In a robot's elbow, a motor beside the roll axis drives a reducer on it. Your shaft links the two and must be hollow, because the wrist's cables run through in a 22 mm tube that hardly turns.

Distances from the rear of the gear mesh, along the axis:
- Pinion: 24 teeth, module 1, 20°, its axis 32 off yours, teeth from −1 to 11.
- Ball bearing 30 × 42 × 7, from 19 to 26. It alone locates the shaft endways. The shaft enters it from the rear.
- Reducer's input: bore 29 with a flat 1 mm deep, from 166 to 189. It drives by that flat.

The shaft runs at up to 2,250 rpm and carries 2.4 N·m at the peak. The gears run in grease. We build 100 a year.

At 32 mm between axes the pinion's mate has 40 teeth. The 22 mm tube needs air round it, so I bore the shaft 24 mm. That leaves a 2.5 mm wall in the reducer's 29 mm bore, too thin for a key, so wheel and shaft are one piece.

It is turned from tempered 42CrMo4 bar, drilled through, and hobbed at the end. Torque hardly matters: 2.4 N·m gives about 1 MPa in the tube. The steel is for the teeth, which are 10 mm wide.

From the wheel a 33 mm collar runs to the bearing and forms its shoulder at 19 mm. The journal is 0.01 mm tight. Beyond the bearing a groove 1.6 mm wide and 0.6 deep takes a snap ring, so the shaft can't creep either way. Then it steps down to just under 29 mm, and the reducer's end passes through the bearing first. The last 24 of its 188 mm carry the flat.

The part in build123d (millimetres):

```python
"""J4 shaft."""

import math
from types import SimpleNamespace as Sizes
from build123d import *

PLAY = 0.04  # off every spigot and shaft that slides into a bore
BEARING_FIT = 0.01  # by which a bearing is tight in its housing and on its shaft
LEAD_IN = 0.5
BACKLASH = 0.08  # of the module, off each gear
SNAP_RING = Sizes(t=1.5, width=2.3, gap=4, groove=1.6, depth=0.6)  # SB 42 and SW 30, which have no lugs
SHAFT_FLAT = 1  # depth of the flat on shafts without a key
J4_GEAR = Sizes(ratio=50, flange=110, t=10, spigot=90, back=20, nose=88, front=26, out=76, face=31, pcd=100, n=12, m=4, out_pcd=60, out_n=6, out_m=5, out_depth=10, inlet=38, bore=24, tail=36, tip=10, wall=3)
J4_SPUR = Sizes(module=1, pinion=24, wheel=40, width=10)
BARREL_X = (-60, 175)
J4_SPIGOT = 21
J4_BEARING = (30, 42, 7)
J4_CASE = Sizes(room=46, floor=15, cover=98, t=14, spigot=2, seat=4, bore=38, nose=10, pcd=80, nipple=(-17.5, 0))  # the closed grease room of the spur stage
SHAFT_D = 29
SHAFT_END_X = 134
J4_WHEEL_X = -54
WAYS = {"+x": Vector(1, 0, 0), "-x": Vector(-1, 0, 0), "+y": Vector(0, 1, 0), "-y": Vector(0, -1, 0), "+z": Vector(0, 0, 1), "-z": Vector(0, 0, -1)}
ORIGIN = (0, 0, 0)
CUT = Mode.SUBTRACT


def sin(degrees):
    return math.sin(math.radians(degrees))


def cos(degrees):
    return math.cos(math.radians(degrees))


def tan(degrees):
    return math.tan(math.radians(degrees))


def facing(point, way):
    """The plane through a point that looks the given way."""
    return Plane(point, (0, 1, 0) if way[1] == "x" else (1, 0, 0), WAYS[way])


def both(size):
    return -size, size


def outline(corners):
    """A face through corners (u, v), or (u, v, radius) where they are rounded."""
    points, bends = [Vector(c[0], c[1]) for c in corners], []
    for k, (corner, point) in enumerate(zip(corners, points)):
        back, on = (points[k - 1] - point).normalized(), (points[(k + 1) % len(points)] - point).normalized()
        radius, half = corner[2] if len(corner) > 2 else 0, back.get_angle(on) / 2
        reach, rise = radius / tan(half), radius / sin(half) - radius
        bends.append([point + back * reach, point + (back + on).normalized() * rise, point + on * reach] if radius else [point])
    return joined(bends)


def joined(bends):
    """A face from corners (one point) and arcs (three points), with straight lines between them."""
    edges = []
    for bend, after in zip(bends, bends[1:] + bends[:1]):
        if len(bend) == 3:
            edges.append(Edge.make_three_point_arc(*bend))
        if (Vector(after[0]) - Vector(bend[-1])).length > 1e-6:
            edges.append(Edge.make_line(bend[-1], after[0]))
    return Face(Wire(edges))


def oblong(us, vs, radius=0):
    return outline([(us[0], vs[0], radius), (us[1], vs[0], radius), (us[1], vs[1], radius), (us[0], vs[1], radius)])


def prism(face, axis, span, mode=Mode.ADD, taper=0):
    """Extrudes a face along an axis over a span. Its (u, v) are (y, z) for x, (x, z) for y and (x, y) for z."""
    plane = {"x": Plane.YZ.offset(span[0]), "y": Plane.XZ.offset(-span[0]), "z": Plane.XY.offset(span[0])}[axis]
    way, placed = WAYS[("+" if span[1] > span[0] else "-") + axis], plane * face
    extrude(placed if placed.normal_at().dot(way) > 0 else -placed, abs(span[1] - span[0]), way, taper=taper, mode=mode)


def block(xs, ys, zs, mode=Mode.ADD):
    prism(oblong(xs, ys), "z", zs, mode)


def turned(profile, point=ORIGIN, way="+z", mode=Mode.ADD):
    """Revolves a profile of (diameter, height) or (diameter, height, radius) about an axis through a point."""
    plane = facing(point, way)
    section = Plane(plane.origin, plane.x_dir, -plane.y_dir) * outline([(c[0] / 2, *c[1:]) for c in profile])
    revolve(section, Axis(plane.origin, plane.z_dir), mode=mode)


def gear(module, teeth, inner=False):
    """Involute teeth of 20 degrees, one of them on +x; with inner, the hollow of a ring gear."""
    pitch = module * teeth / 2
    base, low, high = pitch * cos(20), pitch - module * (1 if inner else 1.25), pitch + module * (1.25 if inner else 1)
    involute = lambda r: math.degrees(math.sqrt((r / base) ** 2 - 1) - math.acos(base / r))
    half = 90 / teeth + math.degrees(BACKLASH * module / 2 / pitch) * (1 if inner else -1) + involute(pitch)
    start, fillet, bends = max(low, base), 0.4 * module, []

    def root(k, side):
        """Under the base circle the flank runs straight down into a fillet."""
        across = base * sin(half)
        corner = Vector(math.sqrt(low**2 - across**2), side * across)
        up, on = Vector(fillet, 0), corner.rotate(Axis.Z, side * math.degrees(fillet / low)) - corner
        return [p.rotate(Axis.Z, 360 * k / teeth) for p in (corner + up, corner + (up + on) * 0.3, corner + on)]

    for k in range(teeth):
        spot = lambda r, side: Vector(r, 0).rotate(Axis.Z, 360 * k / teeth + side * (half - involute(max(r, base))))
        radii = (start, (2 * start + high) / 3, high)
        flanks = [[spot(r, -1) for r in radii], [spot(r, 1) for r in reversed(radii)]]
        bends += [root(k, -1)[::-1], *flanks, root(k, 1)] if low + fillet < base and not inner else flanks
    return joined(bends)


J4_COVER_X = BARREL_X[0] + J4_SPIGOT
J4_BEARING_X = J4_COVER_X + J4_CASE.seat
J4_TIP_D = [J4_SPUR.module * (teeth + 2) for teeth in (J4_SPUR.pinion, J4_SPUR.wheel)]
SHAFT_L, J4_JOURNAL_Z, SHAFT_FLAT_L = SHAFT_END_X - J4_WHEEL_X, J4_BEARING_X - J4_WHEEL_X, 24
J4_JOURNAL = J4_BEARING[0] + BEARING_FIT
J4_GROOVES, J4_GROOVE_Z = (J4_BEARING[0] - 2 * SNAP_RING.depth, J4_BEARING[1] + 2 * SNAP_RING.depth), J4_JOURNAL_Z + J4_BEARING[2]


def ring_groove(rim, floor, start, end):
    """The part of a profile that takes a snap ring."""
    return [(rim, start), (floor, start), (floor, end), (rim, end)]


J4_SHAFT = [(J4_GEAR.bore, 0), (J4_TIP_D[1], 0), (J4_TIP_D[1], J4_SPUR.width), (J4_BEARING[0] + 3, J4_SPUR.width), (J4_BEARING[0] + 3, J4_JOURNAL_Z), (J4_JOURNAL, J4_JOURNAL_Z),
            *ring_groove(J4_JOURNAL, J4_GROOVES[0], J4_GROOVE_Z, J4_GROOVE_Z + SNAP_RING.groove), (J4_JOURNAL, J4_GROOVE_Z + 4), (SHAFT_D - PLAY, J4_GROOVE_Z + 6), (SHAFT_D - PLAY, SHAFT_L - LEAD_IN), (SHAFT_D - 1, SHAFT_L), (J4_GEAR.bore, SHAFT_L)]


def cut_teeth(module, teeth, span):
    prism(Face(Wire.make_circle(module * (teeth / 2 + 2)), [gear(module, teeth).outer_wire()]), "z", span, CUT)


with BuildPart() as part:
    turned(J4_SHAFT)
    cut_teeth(J4_SPUR.module, J4_SPUR.wheel, (0, J4_SPUR.width))
    block((SHAFT_D / 2 - SHAFT_FLAT, SHAFT_D), both(SHAFT_D), (SHAFT_L - SHAFT_FLAT_L, SHAFT_L), CUT)

result = part.part
```
